A spring unit helps to lift a robot's link arm. This pin joins its rod to a fork in the arm; 400 a year.

Take the rod's middle as zero. The rod's eye holds a roller bearing, 40 mm bore and 45 wide. The arm's outer cheek runs from 31 to 50 mm, bored 48, and ends in a recess 68 mm across and 20 deep.

On the inner side an 8 mm spacer lies against the bearing, followed by a sleeve that is already pressed into the arm. The sleeve has a 40 mm bore from 30.5 to 61.5 mm and an M12 thread beyond. Nobody can reach that side once the arm hangs on its column, so the pin must go in and be secured from outside.

The pull swings between 10 and 32 kN with every pallet, for years. Bearing, spacer and sleeve must be clamped together.

Access from one side only leads to a hollow pin with one long M12 screw through it, into the sleeve's thread.

The screw draws a shoulder at 22.5 mm against the bearing's ring, and so clamps ring, spacer and sleeve in a row. To make sure of that, the head stops 0.2 mm short of the cheek.

The tip is 39.95 mm, to slide through bearing and spacer, and reaches 59 mm, which gives it 28.5 mm of hold in the sleeve and 2.5 mm of air at the end. The bearing's seat is a full 40. The outer cheek gets 47.95.

The load repeats with every pallet, so the stress must stay low. With a 13.5 mm bore the section has 6,200 mm³: 16 kN x 31 mm gives about 80 MPa, mild for 42CrMo4. But stress gathers in the inside corner at the shoulder: it lies 18 mm from the middle of the outer cheek, so it sees 16 kN x 18 mm, or 46 MPa. A corner drawn sharp would get whatever the tool's nose leaves; at 0.2 mm that raises the stress about fourfold, to 185 MPa. Too large a radius would hold the bearing's ring off the shoulder. So the corner has a radius of 0.5 mm, which clears the 0.6 mm chamfer of the bearing's ring and raises the stress about threefold, to 140 MPa. Between 10 and 32 kN this swings by 48 MPa to either side of its mean, and 42CrMo4 bears some 200 for good, so the pin should not crack. The head, 66 mm across and about 10 thick, sinks into the recess, and an 8 mm counterbore takes part of the screw's head.

The model, in FreeCAD:

```python
"""Balancer pin."""

import FreeCAD as App
import Part
from FreeCAD import Vector

LEAD_IN = 1  # chamfer at seats and spigots
PLAY = 0.05  # taken off a shaft that slips into its bore
GRIP = 0.2  # left under a cap or plate, so that its screws clamp the bearing's ring
CLEARANCE = {3: 3.4, 4: 4.5, 5: 5.5, 6: 6.6, 8: 9, 10: 11, 12: 13.5, 16: 17.5, 24: 26}
HEAD = {3: 5.5, 4: 7, 5: 8.5, 6: 10, 8: 13, 10: 16, 12: 18, 16: 24}  # ISO 4762
BALANCER_HEAD_D, BALANCER_HEAD_THICK, BALANCER_GRIP = 66, 10, (50, 85)  # the arm's faces under the heads of pin and sleeve, so far outside and inside of the rod's middle
FORK_GAP = 31
PIVOT_BEARING = (40, 80, 45)  # sealed double-row taper roller unit
PIVOT_BORE = 48
PIN_REACH = 28
SHOULDER_CORNER_R = 0.5  # between the bearing's seat and the shoulder; clears the 0.6 mm chamfer of the bearing's ring


def chamfered(profile, size=LEAD_IN):
    """A half section, (diameter, z) anticlockwise, with its outside corners broken."""
    corners, out = [Vector(d / 2, 0, z) for d, z in profile], []
    for before, here, after in zip(corners[-1:] + corners[:-1], corners, corners[1:] + corners[:1]):
        come, go = here - before, after - here
        shortest = min(come.Length, go.Length)
        come.normalize()
        go.normalize()
        if go.cross(come).y > 0.99 and shortest > 2.2 * size:
            out += [here - come * size, here + go * size]
        else:
            out.append(here)
    return out


def balancer_pin_section():
    ring, seat, grip, bore = PIVOT_BEARING[2] / 2, PIVOT_BEARING[0], BALANCER_GRIP[0], CLEARANCE[12]
    tip, top = -FORK_GAP - PIN_REACH, grip + BALANCER_HEAD_THICK
    return chamfered([
        (bore, tip),
        (seat - PLAY, tip),
        (seat - PLAY, -ring - 2),
        (seat, -ring),
        (seat, ring),
        (PIVOT_BORE - PLAY, ring),
        (PIVOT_BORE - PLAY, grip + GRIP),
        (BALANCER_HEAD_D, grip + GRIP),
        (BALANCER_HEAD_D, top),
        (HEAD[12] + 2, top),
        (HEAD[12] + 2, grip + 2),
        (bore, grip + 2),
    ], 0.8)


def turned(points):
    section = Part.Face(Part.makePolygon(points + points[:1]))
    return section.revolve(Vector(0, 0, 0), Vector(0, 0, 1), 360)


def make_balancer_pin():
    pin = turned(balancer_pin_section())
    ring = PIVOT_BEARING[2] / 2
    shoulder = [e for e in pin.Edges if isinstance(e.Curve, Part.Circle) and abs(e.CenterOfMass.z - ring) < 0.1]
    return pin.makeFillet(SHOULDER_CORNER_R, [min(shoulder, key=lambda e: e.Curve.Radius)])


result = make_balancer_pin()
Part.show(result)
```
